An auger carriage slides up and down a mast, guided by a pair of these rails. The mast is a rectangular steel tube with a front face 101.6 mm wide and 998 mm long; its lower end is z = 0 and its centre line x = 0. On each side a bronze shoe 180 mm long, with a 13 mm slot, grips the rail's outer edge: the slot's floor is at x = 75.15 and its lips reach in to x = 59.4, in front and behind. The auger's 2,500 N m about the vertical comes through the two shoes. The carriage must stop when its lower edge is at z = 28 and when its top is at z = 915. The carriage's plates run 19 mm in front of the mast's face. It works in mud; 24 rails are needed a year.

The shoe's slot suits 12.7 mm flat bar with 0.15 mm of play on each face, so I use 38.1 × 12.7 bright-drawn bar in S355, sawn to the mast's full 998 mm. Drawn to h11, it is at most 0.11 mm under size; hot-rolled bar may be 0.5 mm over, and would jam in the 13 mm slot.

Welded to the mast's face with its outer edge at x = 75, the bar laps the tube by 14 mm and stands 24 mm clear of it, which leaves room behind for the shoe's rear lip. The torque splits into 2,500 / 0.134 = 19 kN on each shoe. That bends the overhang with a 16 mm lever over 180 mm of length, about 63 MPa.

The end stops are M10 cap screws in the rail itself. Their heads are 16 mm across, so the tapped holes sit 8 mm beyond the carriage's end positions, at 20 and 923 mm. They stand 10 mm high on the bar, and so catch the carriage's plates by 3.7 mm. They can be taken out to slide the carriage off.

The model, in build123d:

```python
"""Mast rail.

x = 0 is the bar's own middle, 55.95 from the mast's centre line; z = 0 is its lower end, and its front looks along -y. The heights among the constants are above the ground.
"""

from build123d import *

T13 = 12.7
T32 = 31.75
FEED = 660
MAST_LOW = 735
MAST_TOP = 1733
RAIL = 38.1
CAGE_LOW = 1423
CAGE_HIGH = 1618
FEED_STOP_Z = (CAGE_LOW - FEED - 8, CAGE_HIGH + T32 + 8)  # the heads of M10 screws in the rails
FRONT = (0, -1, 0)
UP = (0, 0, 1)
HANG = (Align.CENTER, Align.CENTER, Align.MAX)
CUT = Mode.SUBTRACT


def outline(*corners, finish=fillet):
    """A closed outline; a third number rounds that corner."""
    with BuildSketch(mode=Mode.PRIVATE) as shape:
        Polygon(*[c[:2] for c in corners], align=None)
        for corner in corners:
            if len(corner) > 2:
                finish(shape.vertices().sort_by_distance((*corner[:2], 0))[0], corner[2])
    return shape.sketch


def on(way, *points):
    """Places on a face that looks along way."""
    return [Plane(point, z_dir=way).location for point in points]


def drill(d, depth, places, point=True):
    with Locations(*places):
        Cylinder(d / 2, depth, align=HANG, mode=CUT)
        if point:
            with Locations((0, 0, -depth)):
                Cone(0, d / 2, 0.3 * d, align=HANG, mode=CUT)


def pierce(d, depth, places):
    drill(d, depth, places, point=False)


def block(x0, x1, y0, y1, z0, z1, radius=0, mode=Mode.ADD):
    """A block between six faces, with its upright edges rounded."""
    corners = [(x, y, radius) if radius else (x, y) for x, y in ((x0, y0), (x1, y0), (x1, y1), (x0, y1))]
    extrude(Pos(0, 0, z0) * outline(*corners), z1 - z0, dir=UP, mode=mode)


with BuildPart() as rail:
    block(-RAIL / 2, RAIL / 2, -T13 / 2, T13 / 2, 0, MAST_TOP - MAST_LOW)
    pierce(10, T13, on(FRONT, *[(0, -T13 / 2, z - MAST_LOW) for z in FEED_STOP_Z]))

result = rail.part
```
